When a street sweeper backs into its dock, two sprung contacts press on two copper strips at its rear. This part holds the strips in the bodywork and keeps them apart. Datum: the centre of the panel opening, in mm.

- Panel: upright plastic, 4 thick; opening 206 × 76, corner radius 6.
- Frame: a steel tube, 30 × 30, runs level along the panel's inner face, its underside 27 above the datum.
- Strips: 134 long, 22 high, 6 thick, level, centred 21 above and below. Each has M5 countersunk holes at −50, 0 and 50 along it.
- The outer screws hold the strip, with nuts behind. The middle one clamps a cable lug, 10 wide and 20 long, straight onto the copper. The lug's barrel, 8 across, points straight back into the body, 10 to the right of the screw as seen from the dock.
- 48 V, up to 50 A; the strips are dead until docked.
- Rain may run over both strips. The dock's contacts mustn't catch on anything.

100 a year.

Insulation and a good copper joint come first. PA12 insulates, and printing it from powder makes pockets on both faces without a tool, which suits 100 a year.

A 222 × 92 mm flange, 2 mm thick, covers the opening's edge and gives the glue its area. A 205 × 75 mm step behind it centres the plate with half a millimetre all round.

Each strip lies in a 135 × 23 mm pocket through the flange and stands 4 mm proud, so the dock meets copper first. Between the strips runs a 10 mm rib, 3 mm high. It lengthens the path for a film of water, yet even its two raised pads stay 0.5 mm below the copper.

Behind, a block 12 mm deep backs the outer screws, and their nuts clamp on it. At the middle screw a 26 × 15 mm window passes right through, so the lug presses on the strip itself and no plastic can creep and loosen the joint.

Tightening the nut turns the lug's barrel upward, and a plain window would let the upper one rise 2.5 mm. Its top would then be 27.5 mm above the centre, half a millimetre into the frame tube, with one pole against steel. So a lip over the lug's outer end brings that window's top edge down 2 mm, to 26.5 mm above the centre, and the barrel stops 1.5 mm short of the tube. Above the nut the edge stays high, to leave room for a socket.

The part in CadQuery (millimetres):

```python
"""Charging plate. Z points out of the panel from its outer face, and Y points up."""

import cadquery as cq

WALL = 4  # formed ABS panels
CLEAR = {3: 3.4, 4: 4.5, 5: 5.5, 6: 6.6, 8: 9, 10: 11, 12: 13.5}


def grid(us, vs):
    return [(u, v) for u in us for v in vs]


def centred(width, height, radius, at=((0, 0),)):
    """A sketch of rounded rectangles about the given centres."""
    return cq.Sketch().push(at).rect(width, height).reset().vertices().fillet(radius)


def level(z):
    return cq.Workplane("XY", origin=(0, 0, z))


CHARGE_WELL = (206, 76)
STRIP_SCREWS = (-50, 0, 50)
STRIP_V = (-21, 21)
CONTACT_BACK = 12

plate = level(0).placeSketch(centred(222, 92, 8)).extrude(2)
plate = plate.union(level(2).rect(222, 10).extrude(3))
plate = plate.union(
    level(2).placeSketch(centred(10, 18, 3, grid(STRIP_SCREWS[::2], (0,)))).extrude(3.5)
)
plate = plate.union(
    level(0.5 - WALL)
    .placeSketch(centred(CHARGE_WELL[0] - 1, CHARGE_WELL[1] - 1, 6))
    .extrude(WALL - 0.5)
)
plate = plate.union(level(-CONTACT_BACK).placeSketch(centred(120, 53, 4)).extrude(CONTACT_BACK))

plate = plate.cut(level(0).placeSketch(centred(135, 23, 4.5, grid((0,), STRIP_V))).extrude(2))
# the cable lug bears on the copper here
plate = plate.cut(
    level(-CONTACT_BACK).placeSketch(centred(26, 15, 4, grid((3,), STRIP_V))).extrude(CONTACT_BACK)
)

# this lip stops the upper lug before its barrel turns up into the frame tube
plate = plate.union(level(-3).moveTo(11.5, 27.75).rect(11, 2.5).extrude(3))

plate = plate.cut(
    level(-CONTACT_BACK)
    .pushPoints(grid(STRIP_SCREWS[::2], STRIP_V))
    .circle(CLEAR[5] / 2)
    .extrude(CONTACT_BACK)
)

result = plate
```
